- Job: the right-hand wall of a raised housing on a towed plough's main beam. It holds the upper edge of a clearing board and supports a trenching tool above.
- Datum: the beam's top right edge, where it meets the tail flange. Right is as seen from ahead, looking aft. The beam is 500 wide.
- Board root plate: lies flat against the outside, flush with the beam's side. It reaches 265 up, from 60 to 950 ahead of the flange; farther ahead it steps down to 190 and runs on past the wall's front end. M24 bolts in two rows, 105 and 215 up; eight a row at 110 pitch, the first 120 ahead.
- Housing cover: 585 up, its edge 100 inboard of the datum, from 300 to 1,320 ahead.
- Cross plate inside the housing: 40 thick, upright from the beam to the cover, 1,150 to 1,190 ahead of the flange, welded to both walls. The trenching tool stands on the cover above it.
- Load: half the plough's weight of about 35 t, 172 kN, down through the cover. The board's drag goes into the beam elsewhere.
- Sea water, painted steelwork around it.
- Two a year.

The wall must be upright where the board lies and 100 mm further in at the cover. One 20 mm S355 plate, cut and braked once by 19 degrees, does both without a seam.

The bend has a 60 mm inside radius, three thicknesses. It starts about 286 mm above the beam, so the board's root plate, 265 high, lies wholly on the flat.

The cover's edge lies 100 mm inboard, so the load would bend this wall if it came down the slope alone. The 40 mm cross plate carries it out to both walls instead, and down their upright flats. Strength is then ample: 86 kN a wall / (20 × 300 mm) = 14 MPa, counting only the front 300 mm, with the cross plate in its middle. The plate is 1,320 long at the beam, to reach the flange. Above the fold its rear edge slopes forward to end with the cover.

Sixteen 26 mm holes give the M24 bolts normal clearance. They are cut through the upright flat only. The outer face under the board is masked from paint, so that the bolts clamp steel on steel.

CAD program (CadQuery, mm):

```python
"""Side extension right. The brief's datum is at (250, 7300, 2080); x runs to the right, y aft and z up."""

import math
import cadquery as cq


def tan(angle):
    return math.tan(math.radians(angle))


def row(first, pitch, count):
    return [first + k * pitch for k in range(count)]


def grid(us, vs):
    return [(u, v) for u in us for v in vs]


PLATE = 20
BEND = 3
CLEAR = {10: 11, 12: 14, 16: 18, 20: 22, 24: 26, 30: 33, 36: 39}  # ISO 273 medium
BOLT = 24
BEAM_X = 250
TAIL_Y = 7300
HIGH_TOP = 2080
TOWER_Y0, TOWER_Y1, TOWER_KNEE, TOWER_Z, TOWER_X = 5980, 7000, 2380, 2665, 150  # the side extension plates
ROOT_HOLES = grid(row(6410, 110, 8), (2185, 2295))

# The bend at the knee
angle = math.degrees(math.atan2(BEAM_X - TOWER_X, TOWER_Z - TOWER_KNEE))
c, s = math.cos(math.radians(angle)), math.sin(math.radians(angle))
inner = BEND * PLATE
outer = inner + PLATE
back = outer * tan(angle / 2)
bend_x, bend_z = BEAM_X - outer, TOWER_KNEE - back
length = math.hypot(BEAM_X - TOWER_X, TOWER_Z - TOWER_KNEE) - back

# The braked plate, drawn in section
plate = (
    cq.Workplane("XZ", origin=(0, TAIL_Y, 0))
    .moveTo(BEAM_X, HIGH_TOP)
    .lineTo(BEAM_X, bend_z)
    .tangentArcPoint((bend_x + outer * c, bend_z + outer * s), relative=False)
    .lineTo(TOWER_X, TOWER_Z)
    .lineTo(TOWER_X - PLATE * c, TOWER_Z - PLATE * s)
    .lineTo(bend_x + inner * c, bend_z + inner * s)
    .tangentArcPoint((BEAM_X - PLATE, bend_z), relative=False)
    .lineTo(BEAM_X - PLATE, HIGH_TOP)
    .close()
    .extrude(TAIL_Y - TOWER_Y0)
)

# The upper flat narrows from the bend to its top edge
upper = cq.Plane(
    origin=(bend_x + outer * c, 0, bend_z + outer * s),
    xDir=(-s, 0, c),
    normal=(-c, 0, -s),
)
corner = (
    cq.Workplane(upper)
    .polyline([(0, TAIL_Y), (length, TOWER_Y1), (length, TAIL_Y)])
    .close()
    .extrude(PLATE, both=True)
)

holes = cq.Workplane("YZ").pushPoints(ROOT_HOLES).circle(CLEAR[BOLT] / 2).extrude(BEAM_X)

result = plate.cut(corner).cut(holes)
```
